Bottom flange of a welded pedestal under a 1,200 kg robot arm. Datum: the pedestal's vertical axis.
- Above: a square post, 540 mm outside, of four 12.7 mm steel walls, welded on. One wall faces 60° from the x axis.
- Below: a flat steel floor plate, 1,050 mm square and 25.4 mm thick, which can be threaded. Its anchors stand 546 mm or more from the axis and need room for their nuts.
- Loads: 20 kN m of tilt in an emergency stop; 26 kN m of twist about the axis in a crash.
- The pedestal must be levelled on the plate before it is tightened, and must come off without disturbing the anchors.
- Indoors, with coolant spray.
- 300 a year.

The ring has to spread a square post's load to bolts that a spanner can reach outside it. I cut it from 25.4 mm S235, which welds readily to the walls. Plasma is quick in plate this thick, and the holes are then drilled in a jig.

Eight M24 bolts stand at 455 mm radius. Tilt pulls the worst one with 2 × 20 / (8 × 0.455) = 11 kN. It sits up to 170 mm outside a wall, so the ring bends with 1.9 kN m. Over 300 mm of width that is 58 MPa. The crash twist adds 7 kN of sideways load per bolt, which clamping friction takes.

The outside radius of 490 mm leaves 22 mm of steel beyond the holes and stays clear of the anchor nuts. Four M16 threads between the bolts take levelling screws. Inside the post the plate carries nothing, so a 400 mm hole saves 25 kg. The cut edges are broken by 0.3 mm for the paint.

The part in CadQuery (millimetres):

```python
"""Foot ring."""

import math
import cadquery as cq

CLEAR = {3: 3.4, 4: 4.5, 5: 5.5, 6: 6.6, 8: 9, 10: 11, 12: 13.5, 16: 17.5, 20: 22, 24: 25}
EDGE_BREAK = 0.3  # on the cut edges of plates too large to tumble


def polar(r, angle):
    return r * math.cos(math.radians(angle)), r * math.sin(math.radians(angle))


def circle_of(r, count, first=0):
    return [polar(r, first + 360 * k / count) for k in range(count)]


FLOOR_T = 25.4
FOOT_RING_R = 490
RING_HOLE_R = 200
RING_BOLTS, RING_JACKS = circle_of(455, 8), circle_of(460, 4, 67.5)  # threads for levelling screws stand between the bolts

# a plate lies under its upper face
part = (
    cq.Workplane("XY")
    .circle(FOOT_RING_R)
    .circle(RING_HOLE_R)
    .extrude(-FLOOR_T)
    .faces("|Z")
    .edges()
    .chamfer(EDGE_BREAK)
)

# Threads are drawn at their nominal diameter
result = (
    part.faces(">Z")
    .workplane(origin=(0, 0, 0))
    .pushPoints(RING_BOLTS)
    .hole(CLEAR[24])
    .faces(">Z")
    .workplane(origin=(0, 0, 0))
    .pushPoints(RING_JACKS)
    .hole(16)
)
```
